- Removable cover of a chain saw's box on a harvester head.
- Datum: centre plane y = 0; height z from the feed shafts.
- The box's rim, outside: (614, 160), (614, 282), (523, 364), (−158, 364), (−544, −12), (−544, −110). It is open below, where the saw swings out.
- Four posts, level with the rim, with M12 threads: (−480, −170), (−235, 222), (110, 325), (490, 325).
- Screw heads on the moving saw arm pass 3 mm inside the lid.
- The saw sprocket's M8 bolt is at (−390, −80), its head 14 mm inside; a mechanic must reach it.
- Logs up to 600 mm thick pass below, centred on y = 0, top at z = −175.
- Load: thrown chips and knocks from branches.
- One for each of six heads a year.

With 3 mm between the lid and moving screw heads, the lid must stay flat. A 6 mm S355 plate, laser-cut, rests on the rim and on four posts, and needs no folds that would reach into the box.

It overlaps the rim by about 6 mm along the top, both slopes and the leg at y = 614, so the joint need not be exact. At the leg at y = −544 its edge slants inward: below z = −34 the 10 mm thick rim stands out past the lid, and from z = −74 to the leg's end at −110 a wedge is open between them, up to 9 mm wide. Chips can fall out there, as they can through the open bottom beside it. The lower edge rises in the middle and stays some 33 mm clear of a 600 mm log.

Four 13.5 mm holes for M12 bolts leave 1.5 mm of play for posts that moved in welding. A 50 mm hole in front of the sprocket lets a socket reach its bolt without taking the lid off. Four slots, 110 × 30 mm, lie in a row near the top.

CAD program (build123d, mm):

```python
"""Saw lid, drawn flat: X is the brief's y, and Y its height z. Z = 0 is the outer face; Z = LID_T lies on the rim."""

import math
from collections import namedtuple
from build123d import *

CLEAR = {3: 3.4, 4: 4.5, 6: 6.6, 8: 9, 10: 11, 12: 13.5, 16: 17.5, 20: 22}
Round = namedtuple("Round", "x y r")  # a circle that an outline wraps; a negative r is hollow
SAW_Y = -390
SAW_Z = -80
LID_T = 6
SAW_BOX = [(-500, -210, 15), (-132, -170, 40), (-46, -115, 60), (190, -115, 60), (620, 130, 30), (620, 285, 40), (525, 370, 40), (-160, 370, 40), (-550, -10, 40)]
BOX_POSTS = [(-480, -170), (-235, 222), (110, 325), (490, 325)]


def polar(r, angle, centre=(0, 0)):
    return (centre[0] + r * math.cos(math.radians(angle)), centre[1] + r * math.sin(math.radians(angle)))


def heading(a, b):
    return math.degrees(math.atan2(b[1] - a[1], b[0] - a[0]))


def outline(*nodes):
    """A face through corners (x, y), rounded corners (x, y, radius) and Round circles; anticlockwise if it has circles."""
    wraps = [n.r if isinstance(n, Round) else 0 for n in nodes]
    ways = [heading(a, b) - math.degrees(math.asin((rb - ra) / math.dist(a[:2], b[:2])))
            for a, b, ra, rb in zip(nodes, nodes[1:] + nodes[:1], wraps, wraps[1:] + wraps[:1])]
    ends = []
    for k, node in enumerate(nodes):
        into, out = ways[k - 1], ways[k]
        if wraps[k]:
            ends.append((polar(wraps[k], into - 90, node), polar(wraps[k], out - 90, node)))
        else:
            back = node[2] * abs(math.tan(math.radians(out - into) / 2)) if len(node) > 2 else 0
            ends.append((polar(-back, into, node), polar(back, out, node)))
    edges = []
    for k, (start, end) in enumerate(ends):
        if math.dist(start, end) > 1e-6:
            edges.append(Edge.make_tangent_arc(start, polar(1, ways[k - 1]), end))
        if math.dist(end, following := ends[(k + 1) % len(ends)][0]) > 1e-6:
            edges.append(Edge.make_line(end, following))
    face = Face(Wire(edges))
    return face if face.normal_at().Z > 0 else -face


def slot(x0, x1, y, width):
    return outline(Round(x0, y, width / 2), Round(x1, y, width / 2))


SAW_PIVOT = (SAW_Y, SAW_Z)

with BuildPart() as part:
    extrude(outline(*SAW_BOX), LID_T)
    with Locations(*BOX_POSTS):
        Hole(CLEAR[12] / 2)
    with Locations(SAW_PIVOT):
        Hole(25)
    for k in range(4):
        extrude(slot(-70 + 130 * k, 10 + 130 * k, 285, 30), LID_T, mode=Mode.SUBTRACT)

result = part.part
```
